The elbow joint of a collaborative robot arm needs a removable cover over its drive board, flush with a cast housing 128 mm across and tight against coolant mist. Measure from the point where the joint's axis crosses that of the housing's side neck, with depth counted toward the cover: the housing's rim lies on a plane tilted by 19°, 24 mm deep at the wall opposite the neck and deeper toward it, where the housing's back corner rounds in at 37 mm radius. M2.5 threads square to that plane stand 57 mm from the axis opposite the neck, and 8 mm toward the neck at 52 mm to either side; a 1.5 mm foam gasket on the rim must end up 1 mm thick, wiring reaches 66 mm deep within 37 mm of the axis, the cover may reach 80 mm, and 100 are needed a year.

The cover carries nothing but knocks, so its shape and its seal decide. At 100 a year a mould doesn't pay; I have it sintered in PA12 and painted.

The outside continues the housing's drum and its 37 mm corner and closes 73 mm deep. With a 2.5 mm wall the inside lies 70.5 mm deep on the axis and, as it rounds in, 67.7 mm at 37 mm from it, which clears the wiring by 1.7 mm.

Three pillars of 10 mm carry the screws. Each ends in a 4.6 mm stop that lands on the rim and leaves a 1 mm gap, so the foam is squeezed by a third as long as the stop holds. It has only 10 mm² round its 2.9 mm hole, and PA12 yields at about 45 MPa, which the screw reaches near 0.22 N m. Tighten the screws to 0.1 N m: that is some 200 N, or 20 MPa on the stop. The heads sit in counterbores 3.5 mm above the rim, and an M2.5 × 8 screw reaches 4.5 mm into the housing.

Opposite the neck the slanted wall would leave a thin, ragged edge beside the counterbore. I open that one to the outside.

The part in FreeCAD (millimetres):

```python
"""Middle cap."""

import math
import FreeCAD as App
import Part
from FreeCAD import Vector

CLEARANCE = {2.5: 2.9, 3: 3.4, 4: 4.5, 5: 5.5, 6: 6.6, 8: 9}

# A drum about z with its output at +FRONT and a rounded end at -BACK; a neck leaves it along +x
R, FRONT, BACK, CORNER, RIM = 64, 78, 73, 37, 24
MOUTH_R, REACH, BLEND = 62, 82, 12
LUGS = ((-57, 0), (8, 52), (8, -52))

CAP_SLANT, CROWN, CAP_WALL, CAP_GAP = 19, 6, 2.5, 1
CAP_STOP_D = 4.6
LUG_D = 10
LUG_DEPTH = 11
CAP_M = 2.5
CAP_SEAT = 2.5
EXTRA = 30


def drum(wall=0):
    """The round body, its open end left long; with a wall, the room inside it."""
    r, back, corner = R - wall, BACK - wall, CORNER - wall
    crown_r = (r**2 + CROWN**2) / (2 * CROWN)
    crown_z = crown_r - back
    angle = math.asin((r - corner) / (crown_r - corner))
    corner_z = crown_z - (crown_r - corner) * math.cos(angle)

    def on_crown(a):
        return Vector(-crown_r * math.sin(a), 0, crown_z - crown_r * math.cos(a))

    def on_corner(a):
        return Vector(-(r - corner) - corner * math.sin(a), 0, corner_z - corner * math.cos(a))

    bottom, joint = Vector(0, 0, -back), on_crown(angle)
    side = Vector(-r, 0, corner_z)
    top, centre = Vector(-r, 0, FRONT + EXTRA), Vector(0, 0, FRONT + EXTRA)
    section = Part.Wire([
        Part.Arc(bottom, on_crown(angle / 2), joint).toShape(),
        Part.Arc(joint, on_corner((angle + math.pi / 2) / 2), side).toShape(),
        Part.LineSegment(side, top).toShape(),
        Part.LineSegment(top, centre).toShape(),
        Part.LineSegment(centre, bottom).toShape(),
    ])
    return Part.Face(section).revolve(Vector(0, 0, 0), Vector(0, 0, 1), 360)


# The slanted face that the cap sits on, with z pointing out of the housing
rim = App.Placement(
    Vector(-R, 0, -RIM),
    App.Rotation(Vector(0, 1, 0), CAP_SLANT) * App.Rotation(Vector(1, 0, 0), 180),
)
lug_places = [((x + R) / math.cos(math.radians(CAP_SLANT)), y) for x, y in LUGS]


def post(r, x, y, z0, z1):
    """A cylinder that stands on the rim."""
    return Part.makeCylinder(r, z1 - z0, rim.multVec(Vector(x, y, z0)), rim.Rotation.multVec(Vector(0, 0, 1)))


# The outer body, with the neck blended into the drum
neck = Part.makeCylinder(MOUTH_R, REACH + EXTRA, Vector(0, 0, 0), Vector(1, 0, 0))
body = drum().fuse(neck).removeSplitter()
blended = [e for e in body.Edges if not e.Degenerated and not isinstance(e.Curve, (Part.Line, Part.Circle))]
body = body.makeFillet(BLEND, blended)

below = Part.makeBox(200, 200, 100, Vector(-20, -100, CAP_GAP)).transformed(rim.toMatrix())
part = body.common(below)

# The inside of the cap, less the lugs of its screws
room = drum(CAP_WALL).cut([post(LUG_D / 2, x, y, -LUG_DEPTH, 40) for x, y in lug_places])
part = part.cut(room)

seat, shank, head = CAP_GAP + CAP_SEAT, CLEARANCE[CAP_M] / 2, CAP_M + 0.2
for x, y in lug_places:
    part = part.fuse(post(CAP_STOP_D / 2, x, y, 0, CAP_GAP + 0.5))
    part = part.cut(post(shank, x, y, 0, seat))
    part = part.cut(post(head, x, y, seat, 45))

# The counterbore opposite the neck leaves the wall at the cap's slant; half way up it is opened to the outside
back = lug_places[0][0]
floor = (back - head) / math.tan(math.radians(CAP_SLANT)) / 2
opening = Part.makeBox(2 * back, 2 * head, 45, Vector(-back, -head, floor))
opening.translate(Vector(-back, 0, 0))
opening = opening.fuse(Part.makeBox(back, 2 * head, 45, Vector(0, -head, floor))).removeSplitter()
part = part.cut(opening.transformed(rim.toMatrix()))

result = part.removeSplitter()
Part.show(result)
```
